Round ultrasonic transducers, 14 mm in diameter and 10 mm long, look out through the skirt of an indoor robot about 80 mm above the floor, and this part holds one of them and aims it. The skirt is 2.5 mm thick with a 20 mm hole, and leans back there, so that a line square to it points 28 degrees above level. The beam should point 3 to 10 degrees above level, to see luggage but not the floor. The next hole is 40 mm away. A fitter must be able to tell which way up the part goes. There is no load beyond knocks and wiping; 600 are needed a year.

Square to the wall the beam would look 28 degrees up, over low luggage. I tilt the bore 20 degrees down from square, which leaves 8.

A slanted bore in a small flanged plug, 600 times a year, suits powder printing in black PA12: no tool, and the angle is free.

The spigot is 19.8 mm in diameter for the 20 mm hole, and 5.5 mm long, so it stands 3 mm behind the wall and gives the transducer more length to sit in. A 22.5 mm flange, 1.4 mm thick with a bevelled rim, covers the hole's edge. Glue holds the plug in the skirt and the transducer in the bore; there is 0.1 mm for it under the flange and round both.

The bore is 14.2 mm. It crosses the plug's axis 2 mm behind the skirt's face, halfway through the plug, so it drifts equally far off centre at both ends. About 1 mm of wall is left at the inner end.

A 4 mm notch in the spigot marks the side that goes down. Its width tells this seat from those for the skirt's corners, which fit the same hole but have a 2 mm notch, and turn the beam down by only 10 degrees. One of those here would look 18 degrees up, 8 too many. The notch runs right through into the bore, so that no sliver is left between them.

The part in FreeCAD (millimetres):

```python
"""Middle sonar seat. z = 0 is the skirt's outer face, z points square out of it, and the -y side goes down."""

import FreeCAD as App
import Part
from FreeCAD import Vector

TRANSDUCER_D = 14
SONAR_SEAT_HOLE = 20
SONAR_TILTS = (20, 10)  # the seats in the middle and in the corners of the skirt turn the beams down by this much
SEAT_L, SEAT_AXIS = 5.5, -2  # the spigot of a seat, and where its bore crosses its axis


def lathe_section(corners):
    """The half section of a turned piece in the XZ plane, from corners (diameter, z) or (diameter, z, chamfer)."""
    spots, points = [Vector(c[0] / 2, 0, c[1]) for c in corners], []
    for k, (spot, corner) in enumerate(zip(spots, corners)):
        points += [spot + (spots[(k + n) % len(spots)] - spot).normalize() * corner[2] for n in (-1, 1)] if corner[2:] else [spot]
    return Part.Face(Part.makePolygon(points + points[:1]))


def aimed(tilt):
    """On the axis of a seat's bore, which leans down from square to the shell."""
    return App.Placement(Vector(0, 0, SEAT_AXIS), App.Rotation(Vector(1, 0, 0), tilt))


def turned(*corners):
    return lathe_section(corners).revolve(Vector(0, 0, 0), Vector(0, 0, 1), 360)


flange = 22.5
high = 1.5
hole = SONAR_SEAT_HOLE
bore = TRANSDUCER_D
tilt = SONAR_TILTS[0]

seat = turned((0, -SEAT_L), (hole - 0.2, -SEAT_L, 0.3), (hole - 0.2, 0.1), (flange, 0.1), (flange, high, high / 2), (0, high))
seat = seat.cut(Part.makeCylinder(bore / 2 + 0.1, 30, Vector(0, 0, -15)).transformed(aimed(tilt).toMatrix()))
# twice as wide as the notch of the corner seats, and open to the bore
seat = seat.cut(Part.makeBox(4, 10, 3, Vector(-2, -hole / 2 - 5, -SEAT_L - 1.5)))

result = seat
Part.show(result)
```
